This shaft lifts a small robot arm sideways. Distances are from the shoulder centre, rearwards positive. It is pushed in from the rear; the rear cheek, which holds the rear bush and the stop pin, is screwed on after it.

Bushes with 5 mm bores lie at -20.5 to -15.5 and 18.5 to 23.5 mm. The arm's neck, -6 to 10 mm, and a mitre gear in front of it also have 5 mm bores. Each is locked by a 2 mm cross pin, at 0 and -13.7 mm, parallel to the arm. A potentiometer's rotor at 26 to 28.1 mm has a 4 mm D-hole, flat 1.5 mm from the centre; the flat faces the shoulder cylinder when the arm hangs.

The arm swings from -2° to 178°, hanging being 0°. A fixed 3 mm pin, 6.6 mm from the axis towards the cylinder, must stop it just beyond both ends. The pin reaches from the rear bush's side forwards to 14.8 mm.

The drive gives 1.1 N m; a pull at the hand puts 2.2 N m on the stop. Two a year.

The stop can be part of the shaft, which saves a joint that would have to carry 2.2 N m. I give the shaft a lobe 2.5 mm thick and 7.5 mm in radius, spanning 150° and pointing along the arm. With the pin's own width that leaves the 180° of travel and about 2° more at each end.

A 7 mm collar carries the lobe, between the neck's rear face and the rear bush. Everything in front of it is 4.96 mm, so the shaft slides through neck, gear and front bush until the collar meets the neck. Behind the rear bush it steps down to 3.96 mm, with the flat for the rotor.

At 2.2 N m the plain 4.96 mm round sees 92 MPa in torsion, and about half as much again across the neck's pin hole. The lobe strikes a steel pin and the journals rub in bushes, so I choose 420 stainless and harden it. It is turned from both ends; flat, pin holes and lobe are milled while it is soft, and it is ground last in one setting.

The part in CadQuery (millimetres):

```python
"""Cross shaft."""

import math
import cadquery as cq

ABDUCTION_RANGE = (-2, 178)
EDGE = 0.3  # lead-in on seats, spigots and shaft ends
RUNNING = 0.04
PRESS = 0.02
FLAT = {2: 0.75, 3: 1, 4: 1.5, 6: 2.5}  # a shaft's flat, from its axis
SHOULDER_MITRE = dict(module=1, teeth=22, face=4.5, back=15.4, hub=14, screw=2.5, screw_at=13.7)
YOKE_W = 46
REAR_CHEEK = 3.5
REAR_INSIDE = YOKE_W / 2 - REAR_CHEEK
CROSS_SHAFT = 5
CROSS_COLLAR = 7
CROSS_Y = (-21, 29)
CROSS_PIN = 2
SHOULDER_BUSH = dict(bore=CROSS_SHAFT, d=7, grip=PRESS, length=4, flange=10, flange_t=1)  # PTFE-lined, ISO 3547
LOBE_R = 7.5
LOBE_T = 2.5
LOBE_ROOT = 0.6
LOBE_FILLET = 1.6
LOBE_MARGIN = 15
NECK_Y = (-6, 10)


CROSS_HOLES = [(0, 0), (0, -SHOULDER_MITRE["screw_at"])]
CROSS_D, CROSS_END_D, CROSS_STEP = CROSS_SHAFT - RUNNING, 4 - RUNNING, YOKE_W / 2 + 0.5
COLLAR_Y = (NECK_Y[1], REAR_INSIDE - SHOULDER_BUSH["flange_t"] - 0.1)
CROSS_FLAT_FROM, LOBE_Y = CROSS_STEP + 1, (COLLAR_Y[1] - LOBE_T, COLLAR_Y[1])
CROSS_FRONT = [(CROSS_D - 2 * EDGE, CROSS_Y[0]), (CROSS_D, CROSS_Y[0] + EDGE), (CROSS_D, COLLAR_Y[0]), (CROSS_COLLAR, COLLAR_Y[0])]
LOBE_BLANK = [(CROSS_COLLAR, LOBE_Y[0] - LOBE_ROOT), (CROSS_COLLAR + 2 * LOBE_ROOT, LOBE_Y[0]), *[(2 * LOBE_R + 1, y) for y in LOBE_Y]]
CROSS_REAR = [(CROSS_D, COLLAR_Y[1]), (CROSS_D, CROSS_STEP - EDGE), (CROSS_D - 2 * EDGE, CROSS_STEP), (CROSS_END_D, CROSS_STEP),
              (CROSS_END_D, CROSS_Y[1] - EDGE), (CROSS_END_D - 2 * EDGE, CROSS_Y[1])]


def solid_bar(outline):
    return [(0, outline[0][1]), *outline, (0, outline[-1][1])]


def polar(radius, angle):
    return radius * math.cos(math.radians(angle)), radius * math.sin(math.radians(angle))


def lobe_prism():
    """The cross shaft's stop lobe, from the front: its two flanks meet the pin in the rear cheek."""
    start, end = ABDUCTION_RANGE[1] + LOBE_MARGIN, 360 + ABDUCTION_RANGE[0] - LOBE_MARGIN
    middle = (start + end) / 2
    return (
        cq.Workplane("XZ")
        .moveTo(*polar(LOBE_R, start))
        .threePointArc(polar(LOBE_R, middle), polar(LOBE_R, end))
        .lineTo(*polar(CROSS_COLLAR / 2, end))
        .threePointArc(polar(CROSS_COLLAR / 2, middle + 180), polar(CROSS_COLLAR / 2, start))
        .close()
        .extrude(YOKE_W, both=True)
        .edges("|Y")
        .filter(lambda e: math.hypot(e.Center().x, e.Center().z) < LOBE_R - 1)
        .fillet(LOBE_FILLET)
    )


shaft = (
    cq.Workplane("XY")
    .polyline([(d / 2, y) for d, y in solid_bar(CROSS_FRONT + LOBE_BLANK + CROSS_REAR)])
    .close()
    .revolve(360, (0, 0, 0), (0, 1, 0))
    .intersect(lobe_prism())
)

# the potentiometer is at mid-track with the arm level
flat = cq.Workplane("XY", origin=(FLAT[4], CROSS_FLAT_FROM, 0)).box(1, CROSS_Y[1], CROSS_SHAFT, centered=(False, False, True))
pins = cq.Workplane("XY").pushPoints(CROSS_HOLES).circle(CROSS_PIN / 2).extrude(CROSS_SHAFT, both=True)

result = shaft.cut(flat).cut(pins)
```
